Inside a helium-neon laser tube, one part must close the front of the hollow cathode, carry it, and centre the glass rod in the glass envelope. Measure lengths from the inner face of the tube's end plate.

- **Envelope:** 27 mm bore.
- **Rod:** 8 mm across from 14 to 36 mm. A mirror's holder around its end reaches 19 mm; the discharge leaves a port in the rod at 32.5 mm and must not reach the mirror.
- **Cathode:** aluminium tube, 24 mm outside and 22 mm inside, starting at 21.5 mm; 10 g.
- **Pins:** three, parallel to the axis at 7.25 mm radius, 120° apart. One, 1 mm thick and ending at 26 mm, carries the cathode and its 3.5 mA. The other two feed a heater, run on past, are 2 mm thick with their glass, and must stay insulated.

The rod weighs 26 g and is also held at its far end. Shocks reach 15 g, the rod 110 °C. Nothing may foul the gas. 1,000 a year.

One turned piece does all three jobs. It is aluminium, like the cathode, because the discharge touches both and oxidised aluminium resists being sputtered away.

A flange, 26.6 mm across and 1.5 mm thick, centres the part in the glass with 0.2 mm all round. Aluminium outgrows glass by only 0.05 mm over 90 K, so it cannot burst the envelope. The 8.1 mm bore carries the rod, which can therefore sit at most 0.25 mm off centre here.

The spigot is 21.7 mm across and enters the cathode by 4.5 mm. A groove 2 mm wide and 0.65 mm deep takes the crimped wall. The cap ends at 26 mm, well short of the discharge port.

A 1 mm hole fits the cathode's pin, which is crimped in. The heater's pins pass through 3 mm holes with 0.5 mm to spare around their glass. At 15 g the cathode and half the rod pull (0.010 + 0.013) kg × 147 = 3.4 N.

The model, in OpenSCAD:

```openscad
// Cathode cap. The cathode's floor: it keeps the discharge off the mirror, and is the spider that centres the rod in the envelope.
// z = 0 is the flange's front face, 20 mm from the inner face of the tube's end plate; z points away from that plate.

$fn = 96;

MIRROR_D = 8;
PIN_D = 1;
CAP_D = 26.6;
CAP_FLANGE = 1.5;
CAP_LENGTH = 6;
CRIMP_ENDS = [2.5, 4.5];
CRIMP_D = 20.4;
LEAD_HOLE = 3;
CATHODE_BORE = 22;
PIN_CIRCLE = 7.25;
PIN_ANGLES = [0, 120, 240];  // the cathode's pin, then the heater's two

CAP_SPIGOT_D = CATHODE_BORE - 0.3;
CAP_BORE = MIRROR_D + 0.1;
CAP_OUTSIDE = [
    [CAP_D, 0],
    [CAP_D, CAP_FLANGE],
    [CAP_SPIGOT_D, CAP_FLANGE],
    [CAP_SPIGOT_D, CAP_LENGTH - 0.5],
    [CAP_SPIGOT_D - 1, CAP_LENGTH]
];
CAP_HOLES = [PIN_D, LEAD_HOLE, LEAD_HOLE];

eps = 0.01;

// A round piece from its outside, as [diameter, z] from the bottom up.
module turned(outside) {
    rotate_extrude()
        polygon(concat(
            [[0, outside[0][1]]],
            [for (p = outside) [p[0] / 2, p[1]]],
            [[0, outside[len(outside) - 1][1]]]
        ));
}

// What a groove between two heights takes from a round piece.
module groove(ends, d) {
    rotate_extrude()
        translate([d / 2, ends[0]])
            square([d / 2, ends[1] - ends[0]]);
}

module hole(d) {
    translate([0, 0, -eps])
        cylinder(d = d, h = CAP_LENGTH + 2 * eps);
}

module cap() {
    difference() {
        turned(CAP_OUTSIDE);
        groove(CRIMP_ENDS, CRIMP_D);
        hole(CAP_BORE);
        for (i = [0 : len(PIN_ANGLES) - 1])
            rotate([0, 0, PIN_ANGLES[i]])
                translate([PIN_CIRCLE, 0, 0])
                    hole(CAP_HOLES[i]);
    }
}

cap();
```
